A cylindrical battery housing for 6,000 m of seawater, 610 bar, needs its connector end closed. The housing's end is 215.9 mm across; from its face inward it has a smooth bore of 174 mm, 11 mm deep, and then a M170 x 2 thread down to 28 mm. The part takes one electrical connector and one relief valve, both 7/16-20 UNF with face seals and 19 mm hexagons, and an M8 lifting eye for half of the housing's 80 kg. The crew opens the housing on deck with hand tools. Two a year.

At 610 bar a flat end is a plate in bending. It rests on the housing's face and spans the 174 mm bore; 64 mm thick in all, it bears 1.24 x 61 x (87 / 64)² = 140 MPa. A port hole roughly doubles that beside it, to 280 MPa. 6061 would yield, so I turn it from 7075-T6 and have it anodised.

The head is 36 mm thick and as wide as the housing, so the sea's thrust goes face to face and not through the thread. Behind it a 173.9 mm land carries an O-ring of 3 mm cord, then comes the M170 x 2 thread.

The connector's port is in the middle and the valve's 45 mm beside it, which leaves room for a spanner on both. The eye's thread, 80 mm out, stays blind, so it can't leak. Two 10 mm holes in the rim take a pin spanner.

The model, in build123d:

```python
"""Battery cap."""

import math
from build123d import *

GROOVE = {2: (2.65, 1.65), 3: (3.6, 2.45)}  # O-ring cord: groove width, gland depth
PORT_D, PORT_PITCH, PORT_TAP = 11.11, 1.27, 16  # 7/16-20 UNF, for micro wet-mate bulkhead connectors of up to 8 contacts
RIM_D = 215.9
HOUSING_CLOSURE = (174, 10, 3, 170, 2, 28)  # screwed, with grease: sealing bore, length of the cap's land in it, O-ring cord, thread, pitch, length in all
END_CAP_HEAD = 36
SPANNER_D = 10
SPANNER_DEEP = 5
EYE_AT, EYE_TAP = (-80, 0), 16  # lifting eyes
EYE_D = 8
BATTERY_PORTS = [(0, 0), (-45, 0)]  # connector, relief valve
PITCH = {3: 0.5, 4: 0.7, 5: 0.8, 6: 1, 8: 1.25, 10: 1.5, 12: 1.75, 16: 2}
DOWN = (Align.CENTER, Align.CENTER, Align.MAX)


def broken(outline):
    """The corners of an outline; a third number on a point chamfers that corner."""
    corners = []
    for before, point, after in zip(outline[-1:] + outline[:-1], outline, outline[1:] + outline[:1]):
        for other in (before, after) if len(point) > 2 else ():
            share = point[2] / math.dist(point[:2], other[:2])
            corners.append((point[0] + (other[0] - point[0]) * share, point[1] + (other[1] - point[1]) * share))
        corners += [point] * (len(point) == 2)
    return corners


def half_section(outline):
    """The sketch of a turned piece, from its (radius, z) outline."""
    with BuildSketch(Plane.XZ, mode=Mode.PRIVATE) as section:
        Polygon(*broken(outline), align=None)
    return section.sketch


def tap_drill(d, pitch=None):
    return round(d - (pitch or PITCH[d]) + 0.01, 1)


def drilled(d, depth):
    Cylinder(d / 2, depth, align=DOWN, mode=Mode.SUBTRACT)


def tapped(d, depth, pitch=None, through=0):
    """A tapped hole; the tap drill goes three pitches deeper, or right through."""
    drilled(d, depth)
    drilled(tap_drill(d, pitch), through or depth + 3 * (pitch or PITCH[d]))


def radial(angle, radius, z=0):
    """A place on a cylinder about z, with its own z pointing outward."""
    return Rot(0, 0, angle) * Pos(radius, 0, z) * Rot(0, 90, 0)


def facing(points, z, way=1):
    """Places at height z that look up, or down."""
    return [Pos(x, y, z) * Rot(0 if way > 0 else 180, 0, 0) for x, y in points]


def groove(radius, root, middle, cord, way=1):
    half = way * GROOVE[cord][0] / 2
    return [(radius, middle - half), (root, middle - half), (root, middle + half), (radius, middle + half)]


def male_closure(closure, z):
    """The outline of a sealed, screwed spigot, from its shoulder at z up to its tip."""
    bore, land, cord, thread, pitch, long = closure
    relief, r = thread / 2 - 0.8 * pitch, bore / 2 - 0.04
    return [(r, z), *groove(r, bore / 2 - GROOVE[cord][1], z + land / 2, cord), (r, z + land), (relief, z + land),
            (relief, z + land + 2 * pitch), (thread / 2, z + land + 2 * pitch), (thread / 2, z + long, 0.8 * pitch)]


def spanner_holes(z):
    return [radial(angle, RIM_D / 2, z) for angle in (90, 270)]


CAP_INNER = HOUSING_CLOSURE[5]
EYE_THREAD = (facing([EYE_AT], -END_CAP_HEAD, -1), EYE_D, EYE_TAP)


def end_cap_outline():
    return [(0, -END_CAP_HEAD), (RIM_D / 2, -END_CAP_HEAD, 6), (RIM_D / 2, 0, 0.5), *male_closure(HOUSING_CLOSURE, 0), (0, CAP_INNER)]


def end_cap(ports, places, d, depth):
    """With its ports, and tapped holes at those places."""
    with BuildPart() as cap:
        revolve(half_section(end_cap_outline()), Axis.Z)
        with Locations(*facing(ports, -END_CAP_HEAD, -1)):
            tapped(PORT_D, PORT_TAP, PORT_PITCH, through=END_CAP_HEAD + CAP_INNER)
        with Locations(*places):
            tapped(d, depth)
        with Locations(*spanner_holes(-END_CAP_HEAD / 2)):
            drilled(SPANNER_D, SPANNER_DEEP)
    return cap.part


result = end_cap(BATTERY_PORTS, *EYE_THREAD)
```
